Hold the front end of the robot's lower left body shell at the deck. Your part is bonded into the shell on a jig, and an M4 screw from below then pulls it onto the deck.

Datum: the screw's axis at the deck's top face. The deck is a 3 mm plate that ends about 13.5 mm outboard of the screw, and its hole is 6 mm wide so that the seams can be set. The shell is 3 mm ABS. Its inner face stands nearly upright, about 45 mm outboard of the screw, and runs inward toward the front by about 8 degrees, slightly curved. The shell's lower edge hangs 102 mm below the datum. Allow 0.15 mm for glue.

Somebody may pull at the shell's edge with 100 N. The shell comes off for service, so the thread must stand repeated use. 20 a year.

The outer end must match a curved shell and the thread must last, so I print the piece in PA12 and melt a brass M4 insert into its underside. The insert is 8 mm long, in a hole 5 mm wide and 10 mm deep. At a height of 18 mm the foot keeps 8 mm of nylon over that.

The block is 30 mm wide and runs from 20 mm inboard of the screw out to the shell. From 10 mm outboard of the screw a 14 mm wide slot is left out. Two arms of 8 mm remain, set apart, so they also keep the shell from twisting on the foot. Only the screw's grip and the shell's other fixings keep the foot from turning on the deck.

Their ends are trimmed to the shell's inner surface, less the glue line. Over the block's height alone they would offer about 2 x 8 x 18 = 288 mm² of bond, and 100 N straight outward would load that with 0.35 MPa.

A pull at the shell's lower edge would also bend that bond, and the 3 mm shell is too limp to pass much of that on to its other fixings. 100 N x (102 + 9) mm = 11,100 N mm, on a section modulus of 2 x 8 x 18² / 6 = 864 mm³, would add 12.8 MPa, which is more than glue on nylon can be trusted with. The same pull tips the foot about its inner end. If that lay only 8 mm from the screw, it would draw on the insert with 100 x 102 / 8 = 1275 N.

Taller arms wouldn't help, as the skin would bend just below them: 100 x 102 = 10,200 N mm, even spread over a 100 mm width of 3 mm ABS (150 mm³), makes 68 MPa, and ABS yields at about 40 MPa.

So the two arms also run down the shell, outside the deck's edge, to 5 mm above the shell's lower edge. They are 20 mm deep at the deck, where they bear 10,200 / 1067 = 9.6 MPa, and taper to 10 mm at the bottom, so that the cover of the robot's base can still come out past them. Even if only their lowest 20 mm takes the pull, the bond then bears 100 x 15 / 1067 + 100 / 320 = 1.7 MPa. Where the arms cross the deck's edge, 18 mm high, the bending falls on solid nylon: 12.8 + 0.35 = 13.2 MPa, and PA12 bears about 45 MPa. A 5 mm radius eases the corner where they turn down. The block runs 20 mm inboard of the screw, which brings the insert's load to 510 N, or 510 / (3.14 x 5 x 8) = 4 MPa of shear in the nylon round it.

The model, in build123d:

```python
"""Left front foot. Bonded into an end of a lower shell, and screwed to the deck"""

import math
from functools import cache
from build123d import *

WALL = 3  # formed ABS
BOND = 0.15  # glue line between covers
BODY_Z = 282  # lower edge of the white body
BODY_ROWS = [(-440, 262, 440, 262, 371, 0.46, 3.4, 3.2),
             (-432, 385, 434, 400, 373, 0.45, 3.7, 3.1),
             (-402, 505, 414, 550, 371, 0.42, 3.8, 2.9),
             (-357, 630, 368, 720, 364, 0.40, 3.7, 2.7),
             (-305, 755, 292, 890, 351, 0.39, 3.6, 2.6),
             (-281, 862, 184, 1062, 331, 0.42, 3.8, 2.7),
             (-257, 937, 33, 1177, 307, 0.50, 3.4, 3.4)]
DECK_Z = 392  # floor of the luggage bay
KEEP = dict(mode=Mode.INTERSECT, clean=False)
SHELL_FEET = {"front": (165, 315), "rear": (-245, 320)}
INSERTS = {4: (5, 8), 6: (7, 12)}  # heat-set inserts by thread: hole, length
MAT_T = 5
DECK_T = 3
PLATE_Z = DECK_Z - WALL - MAT_T - DECK_T  # underside of the deck plate
FOOT_Z = PLATE_Z + DECK_T
MOUNT_H = 18
ARM_DROP = FOOT_Z - BODY_Z - 5  # the arms run down the shell by this much


def oval(rear, front, half, share, n_rear, n_front, count=48):
    """Points round a full oval, from its left side on."""
    mid, points = rear + share * (front - rear), []
    for k in range(count):
        c, s = -math.sin(2 * math.pi * k / count), math.cos(2 * math.pi * k / count)
        reach, n = (front - mid, n_front) if c > 0 else (mid - rear, n_rear)
        r = (abs(c) ** n + abs(s) ** n) ** (-1 / n)
        points.append(Vector(mid + reach * r * c, half * r * s))
    return points


def ring(points):
    return Wire([Edge.make_spline(points, periodic=True, parameters=list(range(len(points) + 1)))])


@cache
def barrel(wall=0):
    """The white body before its front and its tunnel are cut out, less a wall."""
    rings = []
    for x0, z0, x1, z1, *plan in BODY_ROWS:
        run = Vector(x1 - x0, 0, z1 - z0)
        rings.append([Vector(x0, p.Y, z0) + run.normalized() * p.X for p in oval(0, run.length, *plan)])
    ribs = [Edge.make_spline(list(rib), parameters=list(range(len(rib)))).geom_adaptor() for rib in zip(*rings)]
    sections = []
    for step in range(2 * len(rings) - 1):
        points = [Vector(rib.Value(step / 2)) for rib in ribs]
        up = (points[12] - points[0]).cross(points[24] - points[0]).normalized()
        moved = []
        for k, (p, rib) in enumerate(zip(points, ribs)):
            along = points[(k + 1) % len(points)] - points[k - 1]
            inward, normal = up.cross(along).normalized(), along.cross(Vector(rib.DN(step / 2, 1))).normalized()
            moved.append(p + inward * (wall / abs(inward.dot(normal))))
        sections.append(ring(moved))
    return Solid.make_loft(sections)


def insert_hole(d=4):
    return rounds((INSERTS[d][0], 0, INSERTS[d][1] + 2))


def on_deck(side, place):
    return Pos(place[0], side * place[1], FOOT_Z)


def rounds(*steps):
    """Cylinders on the z axis, each (diameter, from, to), as one solid."""
    solids = [Solid.make_cylinder(d / 2, z1 - z0, Plane.XY.offset(z0)) for d, z0, z1 in steps]
    return solids[0].fuse(*solids[1:]) if solids[1:] else solids[0]


side = 1
end = "front"

shell = on_deck(side, SHELL_FEET[end]).inverse() * barrel(WALL + BOND)
with BuildPart() as foot:
    with BuildSketch(Plane.XY.offset(-ARM_DROP)):
        with Locations((0, side * 26)):
            RectangleRounded(30, 92, 5)
        with Locations((0, side * 40)):
            RectangleRounded(14, 60, 5, mode=Mode.SUBTRACT)
    extrude(amount=ARM_DROP + MOUNT_H)
    with BuildSketch(Plane((0, 0, 0), (0.14, side, 0), (side, -0.14, 0))) as space:  # for the deck and the base's cover; it slants with the shell
        Polygon((-30, -ARM_DROP), (35, -ARM_DROP), (25, 0), (-30, 0), align=None)
        fillet(space.vertices().group_by(Axis.Y)[-1].sort_by(Axis.X)[-1], 5)
    extrude(amount=30, both=True, mode=Mode.SUBTRACT)
    add(insert_hole(), mode=Mode.SUBTRACT)
    add(shell, **KEEP)

result = foot.part
```
